Datum: middle of the pack's lower front edge, y toward the drone's tail, z up. The pack slides in from the tail, locks itself, and comes out by hand.

- Bay: doorway 23.3 mm wide with 1.2 mm lower chamfers; runners at x = ±8.5 under z = 0; front stops at y = 0. The tail ends at y = 61. A catch window, 12.6 mm wide, lies in the belly from y = 55.2 to 58.4; its sill is at z = -0.1, its outside at -1.3.
- Contacts: socket 8 x 6 x 3.6 mm, centred at z = 10.2 in the front end, with a flange 10.4 x 1 mm.
- Cell: 20 x 52 x 8 mm from y = 8.5, on 2 mm tape from y = 9 to 40, with a free gap under the rest.
- Charger: board 18 x 8.4 mm, underside at z = 8.6, with a micro-USB socket 7.5 mm wide facing the tail.
- A lid closes it at z = 12. From it a bulkhead 12 mm wide hangs down to z = 3, from y = 61.3 to 62.4; it parts the charger from the cell, and stops a latch that is pressed too hard before it touches the cell.

A thumb push under 10 N must free it. Build rate: 200,000 a year.

A separate latch would be one more piece, so I cut it from the floor: a tongue 12 mm wide and 25.5 mm long between 1 mm slits. It runs past the drone's tail, where three ribs, 2 mm proud, meet the thumb. A 1.0 mm barb drops into the belly's window and stays inside the belly's surface. To free it, the barb rises 0.9 mm. With the tongue 1.8 mm thick at its root and 1.2 mm at the thumb, I work that out as about 6 N, still to be tested.

The case is an ABS box, 23 x 72 mm, with 1.0 mm walls and chamfered lower edges to suit the doorway. It is moulded open upward and parted at the rim.

The socket drops into a slot in the front wall, on two ribs; its flange sits behind the wall, and a cross wall takes the push of the contacts. The charger lies on ledges, with two stops in front of it against the push of the USB plug.

The model, in build123d:

```python
"""Battery case. The brief's datum lies at y = 9, z = 5.5 here; the axes run the same way."""

import math
from build123d import *

THIN = 1.0
DRAFT = 1
RIB_DRAFT = 0.6
PACK_HALF = 11.5
PACK_Y = (9, 81)
PACK_Z = (5.5, 18.5)
PACK_CHAMFER = 1.2
CELL = (20, 52, 8)
CELL_Y = 17.5
LATCH_Y, LATCH_WIDE, LATCH_THICK, BARB_Y, BARB = (52.5, 79), 12, (1.8, 1.2), (64.4, 67.2), 1.0  # the tongue: thick at its root and under the thumb
THUMB_RIBS, THUMB_PROUD = (73.1, 75.3, 77.5), 2
CONTACT_Z = 15.7


def lean(height, draft=DRAFT):
    return abs(height) * math.tan(math.radians(draft))


def whole(half):
    """A symmetric outline from its right half."""
    return [*half, *((-c[0], *c[1:]) for c in reversed(half))]


def oblong(x, y, wide, long, radius=0):
    return [(x + i * wide / 2, y + j * long / 2, radius) for i, j in ((-1, -1), (1, -1), (1, 1), (-1, 1))]


def outline(corners, z=0, inset=0):
    """A wire through anticlockwise corners (x, y, radius), moved inward by inset."""
    spots, runs = [Vector(c[0], c[1], z) for c in corners], []
    for k, corner in enumerate(corners):
        come, go = (spots[k] - spots[k - 1]).normalized(), (spots[(k + 1) % len(spots)] - spots[k]).normalized()
        turn = math.atan2(come.cross(go).Z, come.dot(go))
        inward = Vector(-come.Y - go.Y, come.X + go.X).normalized()
        spot = spots[k] + inward * (inset / math.cos(turn / 2))
        if len(corner) < 3 or not corner[2]:
            runs.append([spot])
            continue
        radius = max(corner[2] - math.copysign(1, turn) * inset, 0.3)
        reach, rise = radius * math.tan(abs(turn) / 2), math.copysign(radius * (1 / math.cos(turn / 2) - 1), turn)
        runs.append([spot - come * reach, spot + inward * rise, spot + go * reach])
    edges = []
    for run, following in zip(runs, runs[1:] + runs[:1]):
        edges += [Edge.make_three_point_arc(*run)] if len(run) == 3 else []
        edges.append(Edge.make_line(run[-1], following[0]))
    return Wire(edges)


def stack(corners, levels, at=Plane.XY):
    """An outline carried through levels (z, inset)."""
    return Solid.make_loft([at * outline(corners, z, inset) for z, inset in levels], ruled=True)


def slab(corners, root, tip, draft=DRAFT, at=Plane.XY, inset=0):
    """A rib, block or pocket that narrows by its draft from root to tip."""
    if not draft:
        return Solid.extrude(Face(at * outline(corners, root, inset)), at.z_dir * (tip - root))
    return stack(corners, [(root, inset), (tip, inset + lean(tip - root, draft))], at)


def both(*solids):
    return [copy for solid in solids for copy in (solid, solid.mirror(Plane.YZ))]


ALONG_X = Plane.YZ  # (y, z) outlines, levels along x
PACK_PLAN, LID_Z = whole([(PACK_HALF, PACK_Y[0], 1.5), (PACK_HALF, PACK_Y[1], 2.8)]), PACK_Z[1] - THIN
PACK_SOCKET, CHARGER, USB = (8, 6, 3.6), (18, 8.4, 0.8), (7.5, 5, 2.6)  # wide, long, high; the socket is micro-USB B
CHARGER_Y, CHARGER_Z = (PACK_Y[1] - THIN - 0.1 - CHARGER[1], PACK_Y[1] - THIN - 0.1), LID_Z - USB[2] - CHARGER[2]
BULKHEAD_Y = CHARGER_Y[0] - 0.15 - THIN / 2


def pack(wall=0):
    knee = PACK_Z[0] + PACK_CHAMFER + 0.4 * wall
    side = wall + lean(LID_Z - knee, RIB_DRAFT)
    return stack(PACK_PLAN, [(PACK_Z[0] + wall, side + PACK_CHAMFER - 0.6 * wall), (knee, side), (LID_Z + wall, wall)])


def pack_openings():
    return [slab(oblong(0, PACK_Y[0], PACK_SOCKET[0] + 0.1, 2.6), CONTACT_Z - PACK_SOCKET[2] / 2, LID_Z + 1, -RIB_DRAFT),
            slab(oblong(0, PACK_Y[1], USB[0] + 0.4, 2.6), CHARGER_Z + CHARGER[2], LID_Z + 1, -RIB_DRAFT)]


floor, socket_z, socket_back = PACK_Z[0] + THIN, CONTACT_Z - PACK_SOCKET[2] / 2, PACK_Y[0] + PACK_SOCKET[1]
root, tip = LATCH_Y[0], LATCH_Y[1] - 1
thick, thin = (PACK_Z[0] + t for t in LATCH_THICK)
with BuildPart() as room:
    add(pack(THIN))
    # the socket lies on two ribs, and a cross wall takes the push of its plug
    ribs = [*both(slab(oblong(3, PACK_Y[0] + 3, 0.9, 7), socket_z, 0, -RIB_DRAFT)), slab(oblong(0, socket_back + 0.65, 11, 1.2), CONTACT_Z + 1, 0, -RIB_DRAFT)]
    # the charger lies on two ledges, and two stops take the push of the USB plug
    ribs += both(slab(oblong(PACK_HALF - 2, PACK_Y[1] - 4, 4, 0.9), CHARGER_Z, 0, -RIB_DRAFT), slab(oblong(PACK_HALF - 2, BULKHEAD_Y, 4.4, THIN + 0.1), CHARGER_Z + 2, 0, -RIB_DRAFT))
    add(ribs, mode=Mode.SUBTRACT)
with BuildPart() as case:
    add(pack())
    add([room.part, *both(slab(oblong(LATCH_WIDE / 2 + 0.5, sum(LATCH_Y) / 2, 1, LATCH_Y[1] - LATCH_Y[0]), 0, floor, 0)), slab(oblong(0, LATCH_Y[1] - 0.5, LATCH_WIDE, 1), 0, floor, 0),
         *pack_openings()], mode=Mode.SUBTRACT)
    # the latch: a thickened tongue in the floor, with a barb and a ribbed thumb pad
    back = [(root - 3, floor), (tip, floor), (tip, thin), (CELL_Y + CELL[1], thin), (BARB_Y[0], thick), (root - 1.5, thick)]
    barb = [(BARB_Y[0], PACK_Z[0]), (BARB_Y[1] - 0.6, PACK_Z[0] - BARB), (BARB_Y[1], PACK_Z[0] - BARB), (BARB_Y[1], PACK_Z[0])]
    add([*(slab(side, -LATCH_WIDE / 2, LATCH_WIDE / 2, 0, ALONG_X) for side in (back, barb)),
         *(slab(oblong(0, y, LATCH_WIDE - 1, 0.96, 0.35), PACK_Z[0], PACK_Z[0] - THUMB_PROUD, RIB_DRAFT) for y in THUMB_RIBS)])

result = case.part
```
